Two hose connections are needed in the liquid line of a disinfection robot, and one part should serve both.
- Place 1: through a polypropylene cover 8 mm thick, hole 12.2 mm, with a hose on each side.
- Place 2: in the floor of a polypropylene chamber, 4 mm thick, hole 12 mm, with a hose below only. The chamber must run empty through it. Beside the hole, the floor drops 24 mm into a well, which the atomizer nearly fills. A steel shelf, 2.66 mm thick with a 30 mm hole, lies directly under the chamber, and the hose clip must be reached below it.
- Hose: silicone, 11 mm inside, 16 mm outside; it wants 18 mm of grip and a clip 6 mm wide.
- Flow: 2 litres a minute, up through both and back down by gravity.
- Dilute hypochlorous acid or hydrogen peroxide.
- 400 a year, two in each robot.

Both places are polypropylene, so a length of PP pipe welded in gives a tight joint without threads or seals. It is sawn to length and deburred, as a burr would nick the silicone hose; there is no other work.

At 12 mm outside it fits the holes and stretches the 11 mm hose by 9 %; the clip does the rest. The 8 mm bore carries 2 litres a minute at 0.66 m/s, slow enough for a small pump.

The length of 48 mm comes from the cover: 8 mm of plate and 20 mm on each side, for 18 mm of grip and a little room. The same length suits the chamber. There the upper end is welded flush with the floor, so no rim holds liquid back, and 44 mm hangs below. The hose then ends about 23 mm under the shelf, where fingers reach the clip.

The chamber doesn't run quite empty, though. The well lies 24 mm lower than the pipe's mouth and keeps about 50 ml round the atomizer, whatever the pipe's length. To empty the chamber fully, lift the atomizer out and sponge the well dry.

The model, in CadQuery:

```python
"""Feed pipe. One through the cover, and one flush with the chamber's floor, so that the chamber drains down to that floor through the pump once that stops."""

import cadquery as cq

FEED_D = 12
FEED_BORE = 8
FEED_L = 48

result = cq.Workplane("XY").circle(FEED_D / 2).circle(FEED_BORE / 2).extrude(FEED_L)
```
